Please design the tongue for the open mouth of a toy dinosaur. Children will put fingers on it, and water mist drips on it.

It lies on a PVC tooth plate 1.3 mm thick, which lies on a jaw floor 1.8 mm thick. Both have 2.6 mm holes on the middle line, 13 and 26 mm forward of a datum line across the mouth. Nothing may stand out below the floor.

The teeth leave a half width of 12.5 mm at 12 mm forward, 9.8 mm at 22 and 6 mm at 31; the front teeth begin at 35 mm. The mist's tube passes 6 mm or more above the plate. It carries no load beyond a child's finger. We need 100,000 a year.

The tongue is a small solid piece that has to be soft to the touch, stand water and stay in place. I mould it in PVC, the same plastic as the tooth plate, so one solvent cement bonds the two.

It runs from 2 to 34 mm forward and is 22 mm across at its widest, which leaves 1 to 2 mm to the teeth. It is low at the root and 4.4 mm high farther forward, so it stays below the mist's tube. A shallow groove along the middle makes it read as a tongue.

The underside is flat, so it is both the glue face and the parting face, and the gate sits at the root, out of sight. Two 2.4 mm pegs locate it in the 2.6 mm holes. They are 3.1 mm long, the sum of plate and floor, so they pin both together and end flush below.

The part in FreeCAD (millimetres):

```python
"""Tongue."""

import math
import FreeCAD as App
import Part
from FreeCAD import Vector

WALL = 1.8
FIT_DRAFT, SKIN_DRAFT = 0.6, 2.0
LEAD = 0.3
SKIRT = 2.5
PIN = 2.4
TOOTH_PLATE = 1.3
TONGUE_PEGS = (13, 26)


def post(at, d, tip, root, draft, lead):
    """A boss, peg or core pin, d across at its tip, that widens upward to its root; lead chamfers the tip."""
    r, height = d / 2, root - tip - lead
    nose = Part.makeCone(r - lead, r, lead, Vector(*at, tip))
    shank = Part.makeCone(r, r + height * math.tan(math.radians(draft)), height, Vector(*at, tip + lead))
    return nose.fuse(shank)


def spaced(samples, count):
    """count of the samples' tuples at even steps."""
    run = [0]
    for a, b in zip(samples, samples[1:]):
        run.append(run[-1] + math.dist(a, b))
    spots, i = [], 1
    for k in range(count):
        s = run[-1] * k / (count - 1)
        while i < len(run) - 1 and run[i] <= s:
            i += 1
        t = (s - run[i - 1]) / (run[i] - run[i - 1])
        spots.append(tuple(u + (v - u) * t for u, v in zip(samples[i - 1], samples[i])))
    return spots


def stations(rows, count):
    """The rows, blended by a spline. Each end is a row of no size, which closes as a dome."""
    def before(inner):
        return (*inner[2:4], *inner[:2], -inner[4], *inner[5:])

    rows = [before(rows[1]), *rows, before(rows[-2])]
    fine = []
    for k in range(len(rows) - 3):
        for i in range(40):
            t = i / 40
            fine.append(tuple(b + t * (c - a + t * (2 * a - 5 * b + 4 * c - d + t * (3 * (b - c) + d - a))) / 2
                              for a, b, c, d in zip(*rows[k:k + 4])))
    fine.append(rows[-2])
    return spaced(fine[4:-4], count)


def arch(row, count):
    """Points over a row, from its first edge to its second, down to a skirt below the parting."""
    xa, ya, xb, yb, height, full = row
    half, lean, fine = math.dist((xa, ya), (xb, yb)) / 2, math.tan(math.radians(SKIN_DRAFT)), []
    for k in range(121):
        c, s = math.cos(k * math.pi / 120), math.sin(k * math.pi / 120)
        r = (abs(c) ** full + abs(s) ** full) ** (-1 / full)
        fine.append(((half - lean * height * r * s) * r * c, height * r * s))
    points = [(half + lean * SKIRT, -SKIRT), *spaced(fine, count - 2), (-half - lean * SKIRT, -SKIRT)]
    return [Vector((xa + xb) / 2 + (xa - xb) / 2 * s / half, (ya + yb) / 2 + (ya - yb) / 2 * s / half, h) for s, h in points]


def curve(points):
    """A smooth line along control points."""
    spline = Part.BSplineCurve()
    knots = [float(k) for k in range(len(points) - 2)]
    spline.buildFromPolesMultsKnots(points, [4, *[1] * (len(points) - 4), 4], knots, False, 3)
    return spline.toShape()


def skin(rows, grid, relief):
    """A smooth body lofted over rows on the XY plane, in grid = (sections, points a section): its upper half.
    relief(point) moves its surface."""
    rows = stations(rows, grid[0])
    net = [[relief(p) for p in arch(row, grid[1])] for row in rows]
    for end in (0, -1):
        square = Vector(rows[end][1] - rows[end][3], rows[end][2] - rows[end][0], 0).normalize()
        level = sum(p.dot(square) for p in net[end]) / grid[1]
        net[end] = [p + square * (level - p.dot(square)) for p in net[end]]
    wires = [Part.Wire([curve(line), Part.makeLine(line[-1], line[0])]) for line in net]
    return Part.makeLoft(wires, True, False, False, 8)


def below(z=0.0):
    """All that lies under a level."""
    return Part.makeBox(900, 900, 60, Vector(-450, -450, z - 60))


def groove(p):
    """A shallow groove along the middle of the tongue."""
    return p - Vector(0, 0, 0.28 * max(p.z, 0) * math.exp(-(p.y / 1.8) ** 2))


rows = [(x, -half, x, half, height, 2.6) for x, half, height in ((2, 0, 0), (4, 9, 1.8), (11, 11, 3.8), (21, 8.5, 4.6), (30, 5, 4), (34, 0, 0))]
part = skin(rows, (30, 36), groove).cut(below())
part = part.multiFuse([post((x, 0), PIN, -TOOTH_PLATE - WALL, 0.5, FIT_DRAFT, LEAD) for x in TONGUE_PEGS])

result = part.removeSplitter()
Part.show(result)
```
